- A rover's nose has an upper and a lower cross bar, to which researchers fix instruments. One design must serve both places; four are needed a year.
- Datum: the middle of the bar. The body is 270 mm wide, and the bar ends flush with its sides.
- Front: M4 instrument threads at 0, ±35 and ±53 mm across, at mid-height.
- Rear: a flat end plate. M5 screws come through it at ±70 mm, at mid-height, and reach 8 mm into the bar.
- Top: the deck sheet lies on the upper bar. Its M3 screws stand at ±90 mm and reach 7 mm in.
- Underside, left end: a small antenna plate on two M4 screws, 122.5 mm from the middle and 6 mm before and behind it. They reach 7 mm in.
- Load: instruments of up to 100 N. Outdoors, in rain.

Threads are wanted in four faces, so the bar is solid. In a hollow section with 3 mm wall an M4 would find about four turns; here it gets 8 mm, or eleven.

I saw 25 mm square 6061-T6 bar to 270 mm and drill it, which needs no other shaping. The load hardly matters. With 100 N midway between the rear screws, 140 mm apart, the bar sees 3,500 N mm over 2,604 mm³, or 1.3 MPa.

The rear M5 threads are 10 mm deep and the top M3 threads 8 mm. Each row has its own positions across the bar, so no drilled hole runs into another. The two M4 in the underside are 9 mm deep and sit 6.5 mm from the bar's faces.

Every bar gets all the holes. The lower one leaves its deck and antenna threads empty, which is cheaper than keeping two kinds.

The part in CadQuery (millimetres):

```python
"""Front bar."""

import cadquery as cq

HALF_L = 650
HALF_W = 135
RAIL = 25
RAIL_Y = HALF_W - RAIL / 2
END_SCREW_Y = 70
WINDOW_Z = 335
BAR_HOLE_Y = (-53, -35, 0, 35, 53)  # payload holes in the front bars
FRONT_SCREWS = [(y, z) for y in (-90, 90) for z in (WINDOW_Z - 48, WINDOW_Z, WINDOW_Z + 48)]
CORNER_SCREWS = [(HALF_L - RAIL / 2 + s * 6, RAIL_Y) for s in (-1, 1)]
PITCH = {3: 0.5, 4: 0.7, 5: 0.8, 6: 1, 8: 1.25, 10: 1.5, 12: 1.5}


def tapped(mouths, m, depth):
    """A thread of that depth; a blind one is drilled three pitches deeper."""
    drilled = mouths.circle((m - PITCH[m]) / 2).extrude(depth + 3 * PITCH[m], combine=False)
    thread = mouths.circle(m / 2).extrude(depth, combine=False)
    return drilled.union(thread)


def shifted(points, x, y=0):
    return [(x + u, y + v) for u, v in points]


# each workplane lies on a face of the bar, its normal pointing into the material
payload_holes = cq.Workplane("ZY", origin=(RAIL / 2, 0, 0)).pushPoints([(0, y) for y in BAR_HOLE_Y])
end_holes = cq.Workplane("YZ", origin=(-RAIL / 2, 0, 0)).pushPoints([(y, 0) for y in (-END_SCREW_Y, END_SCREW_Y)])
front_holes = cq.Workplane("YX", origin=(0, 0, RAIL / 2)).pushPoints([(s * FRONT_SCREWS[-1][0], 0) for s in (-1, 1)])
corner_holes = cq.Workplane("XY", origin=(0, 0, -RAIL / 2)).pushPoints(shifted(CORNER_SCREWS, RAIL / 2 - HALF_L))

bar = (
    cq.Workplane("XY")
    .box(RAIL, 2 * HALF_W, RAIL)
    .cut(tapped(payload_holes, 4, 8))
    .cut(tapped(end_holes, 5, 10))
    .cut(tapped(front_holes, 3, 8))
    .cut(tapped(corner_holes, 4, 9))
)

result = bar
```
